Crews refill the drone's spray tank many times a day in wet gloves, so the cap has to open and shut in a second and stay put while 20 kg of liquid sloshes below it.

The filler is a plastic collar with a flat top, 72 mm outside and 64 mm bore. From 2.5 mm below the top, the bore widens by 1 mm all round, over a slope 0.7 mm high, and stays wide further down.

The pumps draw up to about 5 L/min, so air must get in but no liquid out. A bought rubber duckbill valve does this: 6.3 mm in diameter, 12 mm long. It hangs inside the tank and must be gripped over its upper 5 mm; the cap has to hold it and lead air to it.

It meets pesticide, sun and dust. One per aircraft, 300 a year.

A screw thread is slow in gloves and clogs with powder, so this cap is a soft plug that snaps in. In TPE the cap is its own seal, and injection moulding makes plug, bead and tab in one shot. Its resistance to the pesticides used must be tested.

The neck is 64.6 mm in a 64 mm bore, a squeeze of 0.3 mm all round. Below it a bead of 65.8 mm catches under the lip, where the bore is 66 mm. Two slides in the mould form the neck behind the bead. The plug reaches 10 mm down and narrows at its end, to find the hole.

The 78 mm flange overlaps the collar by 3 mm. A 26 mm wide tab stands out at one side: pulling it up peels the bead out bit by bit, which takes less force than a straight pull.

In the middle, a boss with a 6 mm pocket grips the valve over 5 mm, under a 3 mm vent.

CAD program (build123d, mm):

```python
"""Filler cap. Its plug seals in the filler's lip and its bead catches under it; the tab peels it out. Air comes in through the valve in its middle as the pumps draw."""

import math
from build123d import *

def sin(angle):
    return math.sin(math.radians(angle))


def cos(angle):
    return math.cos(math.radians(angle))


FILLER_D = 64
CAP_D = 78
CAP_T = 6
LIP_H, LIP_CATCH, CAP_SQUEEZE, CAP_BEAD, CAP_PLUG = 2.5, (1, 0.7), 0.3, 0.9, 10  # the cap's bead snaps under a lip of the filler
VENT_D = 3
VALVE_D = 6
VALVE_GRIP = 5


def turned(profile):
    """A piece turned about z from its (radius, z) outline."""
    with BuildPart() as piece:
        with BuildSketch(Plane.XZ):
            Polygon(*profile, align=None)
        revolve(axis=Axis.Z)
    return piece.part


r, lip, seat, foot = CAP_D / 2, FILLER_D / 2, VALVE_D / 2, 1 - VALVE_GRIP
catch = LIP_H + CAP_BEAD * LIP_CATCH[1] / LIP_CATCH[0] - 0.1
boss = [(VENT_D / 2, 1), (seat, 1), (seat, foot), (seat + 1.8, foot), (seat + 2, 1)]
plug = [(lip - 2.7, 1), (lip - 2.4, -CAP_PLUG), (lip - 0.8, -CAP_PLUG), (lip + CAP_BEAD, -catch - 1), (lip + CAP_BEAD, -catch), (lip + CAP_SQUEEZE, -LIP_H), (lip + CAP_SQUEEZE, 0)]
with BuildPart() as cap:
    add(turned([*boss, *plug, (r, 0), (r - 0.3, CAP_T - 1), (r - 1.3, CAP_T), (r - 5, CAP_T), (r - 7, CAP_T - 2), (6, CAP_T - 2), (5, CAP_T - 1), (VENT_D / 2, CAP_T - 1)]))
    with BuildSketch():
        with Locations((0, r + 2)):
            RectangleRounded(26, 34, 10)
        with Locations((r * cos(-55), r * sin(-55))):
            Circle(6)
        Circle(r - 3, mode=Mode.SUBTRACT)
    extrude(amount=CAP_T - 1.5, taper=3)

result = cap.part
```
